A robot's battery pack is changed by sliding it out to the front. It rests on two runners, and this is the runner.

- The pack measures 196 wide, 210 long and 128 mm high, and weighs 9.6 kg. Its case is plastic.
- The runners stand on a flat steel plate, 6 mm thick, which is the datum for heights. The plate may be drilled from below.
- Each runner is centred 55 mm off the pack's centreline. Battery leads lie on the plate from 70 mm outward.
- On its way out the pack passes over a cover's edge, 22 mm above the plate.
- A fixed roof lies 157 mm above the plate; the pack must not rub on it.
- The pack must slide by hand, without grease and without scoring its case.
- Indoors, with some disinfectant vapour.
- 600 a year.

The runner has to lift the pack over a 22 mm edge and let it slide dry. Acetal does the sliding: it is slippery, needs no grease and, at a low pressure and with smooth edges, doesn't score the pack's plastic case.

The height is 25 mm. That clears the edge by 3 mm and leaves 157 − 25 − 128 = 4 mm under the roof. The length is the pack's own 210 mm, of which 197.5 mm carry it: a ramp takes 12 mm at the front end, and a chamfer 0.5 mm at the back. A width of 20 mm ends 65 mm off the centreline, 5 mm short of the leads. Half the pack's weight, 47 N, over 19 × 197.5 mm is about 0.01 MPa, so wear is no concern.

The blank is a plain rectangle that can be sawn from bar. The only other work is the ramp, the chamfers and two M4 threads in the underside, 150 mm apart and 12 mm deep. Screws come up through the plate, so nothing stands in the sliding face.

The ramp is there because a fresh pack that comes in over the 22 mm edge would butt against the top 3 mm of a square end. It is 6 mm high and 12 mm long, so it starts 3 mm below the edge and lifts the pack onto the runner. The other top edges have a 0.5 mm chamfer, since a sawn edge can score the case. The threads would take the runner either way round, so it must be fitted with its ramp to the front.

CAD program (CadQuery, mm):

```python
"""Battery runner."""

import cadquery as cq

BATTERY = (196, 210, 128)
RUNNER = (20, 25)
RUNNER_PITCH = 150
RUNNER_THREAD = 12
RUNNER_RAMP = (12, 6)  # length and height; it leads a fresh pack up onto the runner
RUNNER_EDGE = 0.5  # chamfer, so that no sawn edge scores the pack
PITCH = {3: 0.5, 4: 0.7, 5: 0.8, 6: 1, 8: 1.25}


def tapped(body, places, d, depth):
    """Blind threads from below, each with its core hole three pitches deeper."""
    return (
        body.faces("<Z")
        .workplane(origin=(0, 0, 0))
        .pushPoints(places)
        .cboreHole(d - PITCH[d], d, depth, depth + 3 * PITCH[d])
    )


# the ramp is at the front, which is +y
front = BATTERY[1] / 2
runner = (
    cq.Workplane("YZ")
    .polyline([
        (-front, 0),
        (front, 0),
        (front, RUNNER[1] - RUNNER_RAMP[1]),
        (front - RUNNER_RAMP[0], RUNNER[1]),
        (-front, RUNNER[1]),
    ])
    .close()
    .extrude(RUNNER[0] / 2, both=True)
)
runner = (
    runner.edges()
    .filter(lambda e: e.Center().z > RUNNER[1] - RUNNER_RAMP[1])
    .filter(lambda e: abs(e.Center().x) > 1 or e.Center().y < 0)  # both sides and the back
    .chamfer(RUNNER_EDGE)
)
runner = tapped(runner, [(0, side * RUNNER_PITCH / 2) for side in (1, -1)], 4, RUNNER_THREAD)

result = runner
```
